A tube has to lead wires through the middle of a robot's wrist joint and carry the output's angle to a sensor at the rear. It turns with the output, at up to 30 rpm. 900 a year.

Measure from the shoulder in the output flange where it stands. The flange grips it over the first 6.5 mm, in a bore of 11.96 mm; below the shoulder the flange's passage is 10 mm. From 7.7 to 82.6 mm it runs inside a motor shaft with a 12.6 mm bore, which spins at 3000 rpm and must not be touched.

At the rear a sensor hub with a 12.02 mm bore slips over the last 4.5 mm and stops on the tube's end, 92.5 mm from the shoulder. A 1.5 mm pin in the hub, 91.2 mm up, points inward to 5.2 mm from the axis and must stop the hub from turning. Just behind the tube the hub runs in a ball bearing, which keeps this end central. A plastic liner of 9.9 mm outside diameter goes through the tube.

Between a 9.9 mm liner and a 12.6 mm spinning shaft there is little room, so the tube must be thin, straight and stiff. I take stainless 304, turned and then ground outside to 11.99 mm, with a 10 mm bore. The 1 mm wall leaves 0.3 mm to the motor shaft all round. Aluminium this thin would bend three times as far under the same push.

One ground diameter serves both ends. It is a 0.03 mm press fit in the flange, and a close slip fit with room for retaining compound in the hub. The bore matches the flange's passage, so the liner meets no step.

For the pin I cut a notch 1.54 mm wide, open at the rear end. The hub with its pin already fitted can then drop straight on until it stops. The pin ends 0.2 mm short of the bore and can't touch the liner. The tube's length sets the sensor's position, so both ends are faced square, with 0.3 mm chamfers.

The part in build123d (millimetres):

```python
"""Small cable tube. Its front end stands on the flange's shoulder at z = -13, and +z points to the rear: add 13 to z for the brief's distances."""

from types import SimpleNamespace
from build123d import *

SEAM = 2.5  # gap between two shells, shut by a rubber ring
SPIGOT_PLAY = 0.1  # on the diameter of a spigot in its socket
BULKHEAD = 6
REGISTER = 0.01  # the tube is ground this much under its nominal diameter
LONG_PILLAR = 18
BOARD_T = 1.6
RING_H = 4.9
RING_GAP = 1.4
HUB_LIP, HUB_SOCKET = 1, 4.5  # the motor's hub sits on the shaft's end by a lip, the output's on the tube's end by the floor of its socket
HUB_PIN_D = 1.5
HUB_PIN_Z = 3.2
NOTCH_W = 1.54
LEG_H = 23.5
DECK_T = 2.5
DECK_GAP = 3.5
KERB_W = 1.3
TUBE_BEARING_H, TUBE_BEARING_W = 3, 4  # section of the bearings 6701 and 6702
GUARD_PLUG = 4.5
GUARD_COLLAR = 1
LINER_T = 0.3
LINER_PLAY = 0.1


def joint_size(**sizes):
    """One size of joint, with the levels of its stack worked out from the output to the cap."""
    j = SimpleNamespace(**sizes)
    j.r = j.d / 2
    j.blend = j.neck - j.band  # where the neck's blend ends and its socket's floor lies
    j.spigot_r = (j.socket - SPIGOT_PLAY) / 2
    j.spigot_l = SEAM + j.band
    j.tube_z = -j.spigot_l - j.boss + 2
    j.front_z = j.spline_z - 0.3 - j.bearing_w
    j.cam_top = j.spline_z + j.spline_w + 2
    j.seat = j.spline_z + j.gear_l
    j.stack_z = j.seat + BULKHEAD + 1 + j.coil
    j.plate_z = j.stack_z + j.stack + j.coil + 1
    j.pad_z = j.plate_z + 3
    j.brake_z = j.pad_z + j.web
    j.rear_z = j.brake_z - j.bearing_w
    j.reader_z = j.brake_z + LONG_PILLAR
    j.motor_code_z = j.reader_z - RING_GAP
    j.shaft_top = j.motor_code_z - HUB_LIP
    j.code_z = j.reader_z + BOARD_T + RING_GAP
    j.deck_z = j.brake_z + LEG_H + DECK_T
    j.drive_z = j.deck_z + DECK_GAP
    j.steady_z, j.steady_d = j.code_z + RING_H + 1.3, j.tube + 2 * TUBE_BEARING_H  # the cable tube's bearing
    j.guard_z = j.steady_z + TUBE_BEARING_W
    j.tube_top = j.code_z + HUB_SOCKET
    j.cable_r = (j.tube - 2 - LINER_PLAY) / 2 - LINER_T
    j.prong_z = j.guard_z + GUARD_PLUG + GUARD_COLLAR
    j.kerb_r, j.hub_r = j.brake_d / 2 + KERB_W, j.steady_d / 2 + 1.5
    j.cap_screw_r, j.lip_r, j.recess_r = (j.cap / 2 + more for more in (2.8, 3.5, 6.3))
    return j


LARGE = joint_size(
    name="Large", d=108, neck_z=57, neck=67, face=119, edge=1.5, ring=104, cap=87, rise=6.5,
    band=11, socket=96, screws=10, screw=4, screw_l=10, screw_z=5.1, boss=6, tube=15, shaft_bore=16, shaft_holes=8, link_bore=84, relief=1, clip=4, clip_at=72,
    gear=20, gear_d=90, gear_l=29, gear_grip=20.5, gear_pcd=84, gear_screws=12, race=73, teeth_d=52,
    spline_z=-1.5, spline_d=70, spline_w=7.5, out_pcd=62, out_screws=16, out_screw_l=16,
    cam_bore=21, cam_pcd=27.5, cam_screw=3, cam_screw_l=10, journal=20, bearing_d=32, bearing_w=7, spring_h=1.6, spring_free=3.3, spring_w=3.4, spring_t=0.4, land=35,
    stator=70, stator_bore=51, stack=14, coil=5, rim=2, rotor_bore=40, web=5, brake_d=58,
    post_r=39.5, plate_r=43.5, flat_x=38, flat_y=35.7, way_r=10.5, leg_y=12, bridge_y=22, code_d=56, pole_pairs=64, phases="UVW",
    leg_sunk=5,  # counterbores that keep the heads of the board carrier's screws below its deck
    ratio=120, rated=64, peak=113, amps=6.8, preload=90,  # the gear's limits for lasting and repeated load; the peak takes 12 A
)
SMALL = joint_size(
    name="Small", d=84, neck_z=49, neck=53, face=99, edge=2, ring=79, cap=65, rise=7,
    band=9, socket=74, screws=8, screw=3, screw_l=8, screw_z=4.5, boss=3.5, tube=12, shaft_bore=12.6, shaft_holes=0, link_bore=64, relief=2, clip=3, clip_at=90,
    gear=14, gear_d=70, gear_l=23.5, gear_grip=15.5, gear_pcd=64, gear_screws=8, race=53, teeth_d=36,
    spline_z=0, spline_d=50, spline_w=6, out_pcd=44, out_screws=8, out_screw_l=16,
    cam_bore=16, cam_pcd=20, cam_screw=2, cam_screw_l=8, journal=15, bearing_d=24, bearing_w=5, spring_h=1.2, spring_free=2.3, spring_w=2.4, spring_t=0.35, land=25,
    stator=50, stator_bore=35, stack=8, coil=4, rim=1.6, rotor_bore=26, web=3.5, brake_d=44,
    post_r=29, plate_r=33, flat_x=28, flat_y=26.3, way_r=8.5, leg_y=10, bridge_y=15, code_d=30, pole_pairs=32, phases="WVU",
    leg_sunk=4.5,  # the carrier's screws end flush with the bearing plate, clear of the cast motor sleeve
    ratio=100, rated=7.8, peak=28, amps=1.4, preload=65,  # the gear's ratings; the peak takes 5 A
)
UP = (Align.CENTER, Align.CENTER, Align.MIN)


def section(outer, inner=()):
    """The half section of a round piece. Both lists run upward in (r, z); a third number is the radius of an arc to that point, clockwise if positive."""
    with BuildSketch(Plane.XZ) as half:
        with BuildLine():
            for side in (outer, inner):
                for a, b in zip(side, side[1:]):
                    RadiusArc(a[:2], b[:2], b[2]) if len(b) > 2 else Line(a[:2], b[:2])
            if inner:
                Line(outer[0][:2], inner[0][:2])
            Line(outer[-1][:2], (inner[-1] if inner else outer[0])[:2])
        make_face()
    return half.sketch


def ring(bore, d, low, high, edge=0.0):
    """The profile of a plain ring, with chamfered edges."""
    side = lambda r, e: [(r + e, low), (r, low + abs(e)), (r, high - abs(e)), (r + e, high)] if e and r else [(r, low), (r, high)]
    return side(d / 2, -edge), side(bore / 2, edge)


def cable_tube_profile(j):
    """Ground outside: it is pressed into the output flange, and carries the hub of the output's code ring."""
    return ring(j.tube - 2, j.tube - REGISTER, j.tube_z, j.tube_top, 0.3)


def hub_pin_levels(j):
    """Of the motor's hub and of the output's."""
    return j.motor_code_z - HUB_PIN_Z, j.code_z + HUB_PIN_Z


def notch_floor(z):
    return z - HUB_PIN_D / 2 - 0.3


LARGE.sockets = {"J1": (31, 1), "J2": (31, 13), "J6": (10, -24), "J7": (31, -13), "J8": (19.5, 12)}
SMALL.sockets = {"J1": (22, 0), "J2": (22, 8.5), "J6": (6.5, -21), "J7": (23, -9), "J8": (13.5, -13)}
LARGE.tie_at, SMALL.tie_at = (6, -0.5, 5.5), (5.2, -1, 8)  # the bundle, from the foot of its tie post
LARGE.tails = {"J1": 43, "J2": 27, "J6": 40, "J7": 64, "J8": 33}  # from each plug to its tie
SMALL.tails = {"J1": 33, "J2": 22, "J6": 34, "J7": 51, "J8": 32}
j = SMALL

with BuildPart() as tube:
    revolve(section(*cable_tube_profile(j)), Axis.Z)
    with Locations((0, j.tube / 2, notch_floor(hub_pin_levels(j)[1]))):
        Box(NOTCH_W, j.tube / 2, RING_H, align=UP, mode=Mode.SUBTRACT)

result = tube.part
```
